- Job: the tinted window in the face of a small toy robot. It hides two red lamps and shows them as eyes.
- Datum: the head's ear axis; x sideways, y to the back, z up.
- Head front: a curved shell whose skin lies about 27.5 mm ahead of the datum, 1.5 mm thick, with its face sunk 0.5 mm.
- Window in that shell: 0.2 mm larger all round than an outline with half-side corners (x, z) at (0, 5.8), (21.5, 8.2), (19, −9), (7, −14.5) and (0, −9.8), mirrored, with rounded corners.
- Lamps: two of 3 mm, 5.2 mm long, with a 3.8 mm flange 1 mm thick. Axes at x = ±8.5, z = −3.3; rear faces at y = −18.5. They are fitted from behind.
- Must not be pushed out or pulled off by a child, and must survive falls from 850 mm.
- 100,000 a year.

The window has to colour the light, take knocks and stay in the head. Clear red PC does the first two; injection moulding forms window and lamp holders in one shot.

To keep it in, I insert it from inside. A flange reaches 1.3 mm past the opening and lies behind the head's wall, with 0.12 mm left for cement, so a pull from outside presses it against the shell. The front stands 0.3 mm proud of the head's skin.

The window is about 1.6 mm thick and hollow behind. Round each eye a raised ring, 8.4 mm outside and 6.4 inside, marks the lit spot. Behind it a tube of 5.2 mm with a 3.2 mm mouth takes the lamp. The tube ends at y = −19.5, where the lamp's flange seats. Tubes, rings and window all draw along y, so the mould needs no side core.

The model, in CadQuery:

```python
"""Visor."""

import math
import cadquery as cq

LEFT, RIGHT = 1, -1
Y = cq.Vector(0, 1, 0)
Z = cq.Vector(0, 0, 1)
DRAFT = 1.0
RIB_DRAFT = 0.6
CEMENT = 0.12  # bond line between the flange and the head's wall
HEAD_WALL = 1.5
HELMET = (((-22.5, -27.5, 27.5, -25, 25, 2.6), (-12, -29.7, 29.7, -26.8, 27.3, 2.55), (-5, -30.5, 30.5, -27.5, 28.5, 2.45), (30, -30.5, 30.5, -27.5, 28.5, 2.3)), 6, 30)
FACE_DEPTH = 0.5
VISOR = ((0, 5.8, 60), (21.5, 8.2, 6), (19, -9, 7), (7, -14.5, 7), (0, -9.8, 1.5))
EYE_X, EYE_Z, EYE_R, EYE_LAMP_Y = 8.5, -3.3, 4.2, -19.5


def section(z, x0, x1, y0, y1, n, mid, slope):
    """The front half of the level outline at height z: x0 to x1 wide at y = mid, reaching to y0. n: 2 an ellipse, 6 nearly square. It leans in from mid by slope, the draft."""
    x, half, deep = (x0 + x1) / 2, (x1 - x0) / 2, y0 - mid
    lean = min(slope * abs(deep), 0.6 * half)
    fine = []
    for k in range(401):
        t = k * math.pi / 400
        rise = abs(math.sin(t)) ** (2 / n) if 0 < k < 400 else 0
        across = math.copysign(abs(math.cos(t)) ** (2 / n), math.cos(t))
        fine.append(cq.Vector(x + (half - lean * rise) * across, mid + deep * rise, z))
    run = [0]
    for a, b in zip(fine, fine[1:]):
        run.append(run[-1] + (b - a).Length)
    points, i = [fine[0]], 0
    for k in range(1, 12):
        s = run[-1] * k / 12
        while run[i + 1] <= s:
            i += 1
        points.append(fine[i] + (fine[i + 1] - fine[i]) * ((s - run[i]) / (run[i + 1] - run[i])))
    points.append(fine[-1])
    ways = [cq.Vector(-lean, way * deep, 0).normalized() * (run[-1] / 12) for way in (1, -1)]
    front = cq.Edge.makeSpline(points, tangents=ways, parameters=list(range(13)), scale=False)
    return cq.Wire.assembleEdges([front, cq.Edge.makeLine(cq.Vector(x0, mid, z), cq.Vector(x1, mid, z))])


def dome(row, depth):
    """Rows that close an end over depth."""
    z, x0, x1, y0, y1, n = row
    x = (x0 + x1) / 2
    return [(z + depth * (1 - math.sqrt(1 - f * f)), x + (x0 - x) * f, x + (x1 - x) * f, y0 * f, y1 * f, n) for f in (0.12, 0.2, 0.3, 0.4, 0.5, 0.6, 0.7, 0.8, 0.87, 0.93, 0.97, 0.99, 1)]


def even(rows, count=22):
    """Rows at even steps, on curves that pass through the given ones and never overshoot them."""
    steps = [math.hypot(b[0] - a[0], max(abs(v - u) for u, v in zip(a[1:5], b[1:5]))) for a, b in zip(rows, rows[1:])]
    rates = [[(v - u) / h for u, v in zip(a, b)] for a, b, h in zip(rows, rows[1:], steps)]
    slopes = [rates[0], *([2 * p * q / (p + q) if p * q > 0 else 0 for p, q in zip(a, b)] for a, b in zip(rates, rates[1:])), rates[-1]]
    out = []
    for i in range(count):
        s, k = i * sum(steps) / (count - 1), 0
        while k < len(steps) - 1 and s > steps[k]:
            s, k = s - steps[k], k + 1
        t, h = s / steps[k], steps[k]
        out.append([(1 + 2 * t) * (1 - t) ** 2 * a + t * (1 - t) ** 2 * h * p + t * t * (3 - 2 * t) * b + t * t * (t - 1) * h * q for a, b, p, q in zip(rows[k], rows[k + 1], slopes[k], slopes[k + 1])])
    return out


def beside(rows):
    """The neighbours below and above each row."""
    return [(rows[max(k - 1, 0)], rows[min(k + 1, len(rows) - 1)]) for k in range(len(rows))]


def body(shape, wall=0.0, draft=1.5):
    """The front half of a smooth upright solid through the rows of shape. wall: the surface that far inside the skin (outside, if negative).
    An inner half reaches 1 past the parting."""
    rows, start, end = shape
    rows = [(r[0], *(r[i] + wall * math.hypot(1, (b[i] - a[i]) / (b[0] - a[0])) * (1 if i % 2 else -1) for i in range(1, 5)), r[5]) for r, (a, b) in zip(rows, beside(rows))]
    first, *middle, last = rows
    bottom = dome((first[0] + wall, *first[1:]), start - wall)
    top = dome((last[0] - wall, *last[1:]), wall - end)
    rows = even([*bottom, *middle, *top[::-1]])
    steep = [min(math.hypot(1, max(abs(b[1] - a[1]), abs(b[2] - a[2])) / (b[0] - a[0])), 4) for a, b in beside(rows)]
    mid = 1 if wall > 0 else 0
    wires = [section(*r, mid, math.tan(math.radians(draft)) * s) for r, s in zip(rows, steep)]
    return cq.Workplane(obj=cq.Solid.makeLoft(wires))


def rod(at, way, d, length, draft):
    """A round rod that widens along its way by draft."""
    return cq.Workplane(obj=cq.Solid.makeCone(d / 2, d / 2 + length * math.tan(math.radians(draft)), length, cq.Vector(*at), way))


def both(half):
    """The whole outline from its left half."""
    return (*half, *((-x, z, r) for x, z, r in half[::-1] if x))


def outline(points, y, grow=0.0):
    """A wire at depth y from corners (x, z, radius), with its sides moved outward by grow."""
    spots = [cq.Vector(u, v, 0) for u, v, _ in points]
    turn = math.copysign(1, sum(a.cross(b).z for a, b in zip(spots, spots[1:] + spots[:1])))
    arcs = []
    for before, spot, after, (_, _, r) in zip(spots[-1:] + spots, spots, spots[1:] + spots[:1], points):
        a, b = (spot - before).normalized(), (after - spot).normalized()
        spot = spot + (a + b).cross(Z) * (turn * grow / (1 + a.dot(b)))
        r = max(r + grow * turn * math.copysign(1, a.cross(b).z), 0.3)
        half = a.getAngle(b) / 2
        reach = r * math.tan(half)
        arcs.append((spot - a * reach, spot + (b - a).normalized() * (r / math.cos(half) - r), spot + b * reach))
    path = cq.Workplane("XZ", origin=(0, y, 0)).moveTo(arcs[-1][2].x, arcs[-1][2].y)
    for start, middle, end in arcs:
        path = path.lineTo(start.x, start.y).threePointArc((middle.x, middle.y), (end.x, end.y))
    return path.close().val()


def visor_prism(grow):
    """The window's outline drawn from y = -12 to -34, narrowing toward the front."""
    start, stop, grow = -12, -34, grow + 0.15
    first = outline(both(VISOR), start, grow)
    last = outline(both(VISOR), stop, grow - abs(stop - start) * math.tan(math.radians(RIB_DRAFT)))
    return cq.Workplane(obj=cq.Solid.makeLoft([first, last], True))


def make_visor():
    """A tinted window, put in from inside up to its flange, with a ring and a lamp socket at each eye."""
    face = body(HELMET, -0.3)
    ring_front = body(HELMET, -0.8)
    recess = body(HELMET, FACE_DEPTH)
    visor = (
        face.intersect(visor_prism(0))
        .union(body(HELMET, HEAD_WALL + CEMENT).intersect(visor_prism(1.5)))
        .cut(body(HELMET, HEAD_WALL + 1.3))
        .cut(body(HELMET, 1.3).intersect(visor_prism(-1.4)))
    )
    for hand in (LEFT, RIGHT):
        x, z = hand * EYE_X, EYE_Z
        ring = cq.Workplane("XZ", origin=(x, -20, z)).circle(EYE_R).circle(EYE_R - 1).extrude(10)
        visor = visor.union(ring.intersect(ring_front).cut(recess))
        lamp = (x, EYE_LAMP_Y, z)
        socket = rod(lamp, -Y, 5.2, 10, DRAFT).cut(rod(lamp, -Y, 3.2, 10, -RIB_DRAFT))
        visor = visor.union(socket.intersect(recess))
    return visor


result = make_visor()
```
